Each wheel arm of a tracked carrier is pulled by a tension spring. This part holds the spring's fixed end.
- It stands on a 10 mm structural steel plate with an 18 mm hole, and is never removed.
- The hook's middle plane is 65 from the plate's outer face. Wire is 10 or 7 thick.
- The larger spring's coil is 52 across and begins 12.5 from the pin's axis, toward the arm.
- Pull at full bump: 3.0 kN, square to the pin. The hook must not walk off when the pull drops to 210 N.
- The hook is slipped on over the free end.
- Mud, water and grit; 800 a year.

This is a cantilever: 3.0 kN at 65 mm is 195 Nm at the plate. A plain 18 mm pin would see 340 MPa there, close to the yield of S355. So the foot is 28 across, which brings it to 90 MPa.

That thickness can't run right out, because the coil begins 12.5 from the axis. The pin tapers between 33 and 37 mm from the plate, before the coil's flank, and so clears the coil. At the end of the taper the lever is only 28 mm, and the stress stays below 150 MPa.

The hook sits in a groove 11 wide and 15 across, with a wider head outside it. The step keeps the hook on at low pull, yet the hook still slips over. A 17.7 spigot, 9 long, locates the pin in the plate for welding. Everything is round, so it is turned from bright S355 bar.

The model, in build123d:

```python
"""Anchor pin. z runs toward the free end from the hook's middle plane; the plate's outer face is at z = -65."""

from build123d import *

HULL_W = 215
FRAME_T = 10
FRAME_W = HULL_W + FRAME_T
SPRING_W = 290
SPRING_PIN_D = 18
HOOK_PIN_D = 24
HOOK_GROOVE = 15


def outline(*points, on=Plane.XY):
    """A polygon through (x, y), or (x, y, radius) for a round corner."""
    with BuildSketch(on) as sketch:
        with BuildLine():
            Polyline(*[p[:2] for p in points], close=True)
        make_face()
        for x, y, radius in (p for p in points if len(p) > 2):
            fillet(sketch.vertices().sort_by_distance((x, y, 0))[0], radius)
    return sketch.sketch


def turned(*points):
    """The half section of a turned piece through (diameter, z), or (diameter, z, chamfer)."""
    spots, path = [Vector(p[0] / 2, p[1]) for p in points], []
    for k, point in enumerate(points):
        ways = [(spots[j % len(spots)] - spots[k]).normalized() for j in (k - 1, k + 1)]
        path += [spots[k] + way * point[2] for way in ways] if len(point) > 2 else [spots[k]]
    return outline(*[(p.X, p.Y) for p in path], on=Plane.XZ)


def hook_seat(z, way):
    """The corners of a pin's free end: a groove for the spring's hook at z, then a head that keeps it on."""
    return [(HOOK_PIN_D, z - way * 5.5), (HOOK_GROOVE, z - way * 5.5), (HOOK_GROOVE, z + way * 5.5), (HOOK_PIN_D, z + way * 5.5), (HOOK_PIN_D, z + way * 11, 1), (0, z + way * 11)]


foot, spigot = FRAME_W - SPRING_W, SPRING_PIN_D - 0.3
with BuildPart() as part:
    revolve(turned((0, foot - 9), (spigot, foot - 9, 1), (spigot, foot), (28, foot, 1), (28, -32), (HOOK_PIN_D, -28), *hook_seat(0, 1)), Axis.Z)

result = part.part
```
